Every opening command must turn one latch shaft by at least 11°. Design the lever that collects them. Millimetres from the shaft's axis; x from the mechanism's middle, right positive.

- Shaft: 10 diameter; at x 35.6 to 40 two flats, 7 apart, slope 22° down to the back.
- OFF button: x −38, 20 below, pushes back 7.5 with up to 50 N.
- Solenoid rods: x 0 and −27, 19 in front, 9.5 above, push down 7.
- Racking rod: x 45 to 48, 4 to 19 behind, 8.9 below, rises 6.3.
- Anti-pump pawl: x 41 to 44, 13.5 behind, level with the axis; lift it during a command.
- Return spring: x −38, 13 behind, 6 diameter, pulls down to a post 24.5 below. Stop post, 3 diameter, on the left: 3.8 in front, 11.5 below.
- Side plates: outer faces x ±35, front edges 12 in front. A deck lies 13 above.

Indoors, 3,000 a year.

The commands arrive on both sides and in the middle, so the lever is a bail: two legs outside the side plates, joined by a bar in front of them. It is laser cut from 4 mm S355, bent and zinc plated.

The legs clear the plates by 0.8 mm, the bar by 5 mm. The bar stands on edge, 8 mm high, so the solenoid rods strike its stiff direction. Their 7 mm stroke turns it about 22°, as do the button's 7.5 mm on a 20 mm toe: twice the 11° needed.

Only the right leg has flats, 7.05 mm apart. The left one has a round 10.1 mm hole, so small errors in the bent width don't matter.

A tab bent outward from the right leg reaches to x 52. The racking rod lifts it from below, and the tab lifts the anti-pump pawl. The left leg's ear takes the spring, and its toe arm rests on the post. The toe swings toward that spring: at 22° a fully round one would reach 12 mm behind the axis, but the spring's front stands at 9.8 mm. Only the toe's front is pushed, so its back is cut flat, 1 mm from its middle. It then reaches 8.5 mm and clears the spring by more than 1 mm.

The model, in OpenSCAD:

```openscad
// Trip paddle. A bail across the mechanism. The OFF button pushes its toe, the solenoid rods its bar, the racking rod the tab on its right leg.
// That leg alone locates it on the shaft, so its width is free.
// Drawn from the shaft's axis: x to the back, y up, z to the right from the left leg's outer face, which lies 39.8 left of the mechanism's middle.

$fn = 96;
eps = 0.01;

EAR_R = 3;
PLATE_X = 31;
PLATE_T = 4;
PLATE_OUT = PLATE_X + PLATE_T;
MOON_D = 10;
MOON_TURN = 22;
PAWL_T = 4;
BAIL_X = PLATE_OUT + 0.8;
PADDLE_TOE = [0, -20];
PADDLE_EAR = [13, 0];
TOE_R = 4.5;
TOE_FLAT = 1;  // from the toe's middle to its flat back
TRIP_BAR = [-19, 9.5];
TRIP_BAR_HIGH = 8;
TAB_ROOT = 9.2;
TAB_HIGH = 6;
TAB_ANGLE = -20;
MOON_FLATS = 7;

root = TRIP_BAR + [1.5 * PAWL_T, -TRIP_BAR_HIGH / 2];
wide = 2 * (BAIL_X + PAWL_T);

function polar(radius, angle) = radius * [cos(angle), sin(angle)];

module slot(a, b, wide) {
    hull()
        for (end = [a, b])
            translate(end) circle(d = wide);
}

module two_flats(d, across) {
    intersection() {
        circle(d = d);
        square([d + 1, across], center = true);
    }
}

// A square bend of inside radius t and its leg, out along x and up along z.
// The origin is the middle of the line where the bend begins, on its outside.
module flange(wide, high, t) {
    bend = [0, 2 * t];
    step = 3.75;
    rotate([90, 0, 0])
        linear_extrude(wide, center = true)
            polygon(concat(
                [[-eps, 0]],
                [for (a = [270:step:360]) bend + polar(2 * t, a)],
                [[2 * t, high], [t, high]],
                [for (a = [360:-step:270]) bend + polar(t, a)],
                [[-eps, t]]
            ));
}

module latch_lever(arms = []) {
    circle(8);
    for (arm = arms) {
        slot([0, 0], arm[0], 4.5);
        translate(arm[0]) circle(arm[1]);
    }
}

module web() {
    shoulder = [3, 7];
    corner = [-5, TRIP_BAR.y];
    r = 8;
    come = atan2(corner.y - shoulder.y, corner.x - shoulder.x);
    turn = 180 - come;
    middle = corner - [r * tan(turn / 2), r];
    polygon(concat(
        [[root.x, root.y - TRIP_BAR_HIGH / 2], [-7, -2], [-4, 5], shoulder],
        [for (k = [0:8]) middle + polar(r, come - 90 + turn * k / 8)],
        [[root.x, TRIP_BAR.y]]
    ));
}

module left_leg() {
    linear_extrude(PAWL_T)
        difference() {
            union() {
                web();
                latch_lever([[PADDLE_TOE, TOE_R], [PADDLE_EAR, EAR_R]]);
            }
            circle(d = MOON_D + 0.1);
            translate(PADDLE_EAR) circle(d = 2.5);
            // The flat stands upright at the full turn, where the toe comes nearest to the return spring.
            translate(PADDLE_TOE) rotate(-MOON_TURN) translate([TOE_FLAT, -TOE_R]) square(2 * TOE_R);
        }
}

module right_leg() {
    translate([0, 0, wide - PAWL_T]) {
        linear_extrude(PAWL_T)
            difference() {
                union() {
                    web();
                    latch_lever();
                    rotate(TAB_ANGLE)
                        translate([0, -TAB_HIGH / 2]) square([TAB_ROOT, TAB_HIGH]);
                }
                rotate(-MOON_TURN) two_flats(MOON_D + 0.1, MOON_FLATS + 0.05);
            }
        rotate(TAB_ANGLE)
            translate([TAB_ROOT, 0, 0]) flange(TAB_HIGH, 16, PAWL_T);
    }
}

module half_bar() {
    rotate(180) flange(TRIP_BAR_HIGH, wide / 2 + eps, PAWL_T);
}

union() {
    left_leg();
    right_leg();
    translate([root.x, root.y, 0]) half_bar();
    translate([root.x, root.y, wide]) mirror([0, 0, 1]) half_bar();
}
```
